- Holds the stator of an outer-rotor hub motor on its fixed axle.
- Datum: the axle's collar face, on which the hub rests; plus is away from the collar.
- Axle seat 17.02 mm, with a 5 mm wide key standing 2 mm proud; the key is 12 mm long, with round ends and 0.3 mm chamfers. A circlip sits at +15.
- Stack of steel rings, bore 56 mm, from -12 to +18. Each ring has one inward tab, 4 mm wide and 1.4 mm high, 90° from the key.
- Sensor board: rests at -17.5 on two points at radius 25.5, 30° either side of the line opposite the key, with M2.5 screws.
- Leads leave the axle toward the key and opposite it, and must pass out behind the stack. They need something to be tied to.
- End insulators with a 59.4 mm bore lie against both ends of the stack.
- Torque 17 N m at peak; up to about 120 °C.
- 4,000 a year.

A hub, a rim and two board posts joined by thin spokes make a casting shape, and 4,000 a year carries a die. A380 also takes heat from the stack to the axle.

The rim is turned to 55.9 mm, which leaves 0.05 mm all round for retaining compound. A 4 mm flange of 59 mm diameter stops the stack and still fits inside the insulator. A groove with 0.1 mm of play a side takes the tabs.

Four spokes, about 8 x 3.5 mm, leave windows between them and give the leads something to be tied to. Two notches through the rim let the leads out.

The hub's press fit loosens when hot, so the key must take the peak alone: 17 N m / 9.2 mm is 1.85 kN on about 14.5 mm², or 130 MPa. A380 yields near 160 MPa, so this margin is thin and needs a test.

The part in build123d (millimetres):

```python
"""Stator carrier. The axle lies along z, with its key toward +x; the collar face, the brief's datum, is at z = -4."""

import math
from build123d import *

LEAD = 0.5  # lead-in chamfers
GAP = 0.1
STACK_REAR, SHEETS, SHEET_T = -16, 60, 0.5
STACK = SHEETS * SHEET_T
STACK_FRONT = STACK_REAR + STACK
IRON_BORE_R = 50.5
MAGNET_T = 2.5
AIR_GAP = 0.5
STATOR_R = IRON_BORE_R - MAGNET_T - AIR_GAP
STATOR_BORE_R = 28
TAB_W, TAB_H = 4, 1.4  # keys the laminations to the carrier
COLLAR_FRONT = -4
HUB_D = 17
HUB_L = 15
HUB_FRONT = COLLAR_FRONT + HUB_L
KEY_W = 5
KEY_HUB_DEPTH = 2.3
CARRIER_R = STATOR_BORE_R - 0.05  # room for the retaining compound
CARRIER_HUB_R, CARRIER_RIM_R, CARRIER_FLANGE_R, CARRIER_FLANGE_T = 13, 24.6, 29.5, 4
SPOKES, SPOKE_W, SPOKE_T = 4, 8, 3.5
NOTCH_W, NOTCH_Z = 12, -9  # cable ways through the rim
POST_D, POST_R, POST_ANGLE, POST_Z = 6, 25.5, 30, -21.5
M2_5, M2_5_CORE, POST_TAP, POST_DRILL = 2.5, 2.05, 5.3, 7


def polar(r, angle):
    return r * math.cos(math.radians(angle)), r * math.sin(math.radians(angle))


def slope(angle):
    return math.tan(math.radians(angle))


def section(*points, mirrored=False):
    """Half a section through (r, z) points, to revolve about z; mirrored adds the same points below z = 0."""
    points = [*points, *((r, -z) for r, z in reversed(points) if mirrored and z)]
    with BuildSketch(Plane.XZ) as sketch:
        with BuildLine():
            Polyline(*points, close=True)
        make_face()
    return sketch.sketch


POSTS = [polar(POST_R, 180 + side * POST_ANGLE) for side in (1, -1)]


def carrier_notches():
    with BuildPart() as notches:
        with BuildSketch(Plane.YZ), Locations((0, NOTCH_Z)):
            Trapezoid(NOTCH_W + 2, NOTCH_Z - POST_Z, 84, align=(Align.CENTER, Align.MAX))
        extrude(amount=CARRIER_FLANGE_R + 1, both=True)
    return notches.part


def carrier_casting(outline):
    """Hub, spokes and rim inside a turned outline, with the two cable notches and the posts for the Hall board."""
    web_front, lean = COLLAR_FRONT + SPOKE_T, 2.5
    with BuildPart() as casting:
        revolve(outline, axis=Axis.Z)
        with BuildSketch(Plane.XY.offset(web_front)) as windows:
            Circle(CARRIER_RIM_R - 1)
            Circle(CARRIER_HUB_R + 1.5, mode=Mode.SUBTRACT)
            with PolarLocations(CARRIER_RIM_R / 2, SPOKES):
                Rectangle(CARRIER_RIM_R, SPOKE_W, mode=Mode.SUBTRACT)
            fillet(windows.vertices(), 2)
        extrude(amount=-SPOKE_T - 1, taper=-6, mode=Mode.SUBTRACT)
        add(carrier_notches(), mode=Mode.SUBTRACT)
        with BuildPart():
            with Locations(*[(x, y, POST_Z) for x, y in POSTS]):
                Cone(POST_D / 2, POST_D / 2 + (web_front - POST_Z) * slope(lean), web_front - POST_Z, align=(Align.CENTER, Align.CENTER, Align.MIN))
            revolve(section((CARRIER_RIM_R + 2, STACK_REAR - 1), (STATOR_R, STACK_REAR - 1), (STATOR_R, STACK_FRONT), (CARRIER_RIM_R + 2, STACK_FRONT)), axis=Axis.Z, mode=Mode.SUBTRACT)
    return casting.part


def carrier_inside():
    """The cast faces of the carrier: from the rim's front end to the hub's, and from the hub's rear face to the flange."""
    web_front, flange = COLLAR_FRONT + SPOKE_T, STACK_REAR - CARRIER_FLANGE_T
    front = [(CARRIER_RIM_R + 0.7, STACK_FRONT), (CARRIER_RIM_R, web_front + 1), (CARRIER_RIM_R - 0.8, web_front), (CARRIER_HUB_R + 1.3, web_front),
             (CARRIER_HUB_R + 0.5, web_front + 1), (CARRIER_HUB_R, HUB_FRONT)]
    rear = [(CARRIER_RIM_R - 0.8, COLLAR_FRONT), (CARRIER_RIM_R, COLLAR_FRONT - 1), (CARRIER_RIM_R + 0.7, flange), (CARRIER_FLANGE_R - 0.2, flange)]
    return front, rear


bore, (front, rear) = HUB_D / 2, carrier_inside()
outline = section(*front, (bore + LEAD, HUB_FRONT), (bore, HUB_FRONT - LEAD), (bore, COLLAR_FRONT + LEAD), (bore + LEAD, COLLAR_FRONT), *rear,
                  (CARRIER_FLANGE_R, STACK_REAR), (CARRIER_R, STACK_REAR), (CARRIER_R, STACK_FRONT - LEAD), (CARRIER_R - LEAD, STACK_FRONT))
with BuildPart() as carrier:
    add(carrier_casting(outline))
    with Locations((0, 0, COLLAR_FRONT)):
        Box(bore + KEY_HUB_DEPTH, KEY_W, HUB_L, align=(Align.MIN, Align.CENTER, Align.MIN), mode=Mode.SUBTRACT)
    with BuildSketch(Plane.XZ.offset(-(STATOR_BORE_R - TAB_H - GAP))):  # groove for the laminations' tabs
        with Locations((0, STACK_REAR - CARRIER_FLANGE_T)):
            Rectangle(TAB_W + 2 * GAP, STACK + CARRIER_FLANGE_T, align=(Align.CENTER, Align.MIN))
    extrude(amount=-TAB_W, mode=Mode.SUBTRACT)
    with Locations(*[Location((x, y, POST_Z), (180, 0, 0)) for x, y in POSTS]):
        Hole(M2_5 / 2, POST_TAP)
        Hole(M2_5_CORE / 2, POST_DRILL)

result = carrier.part
```
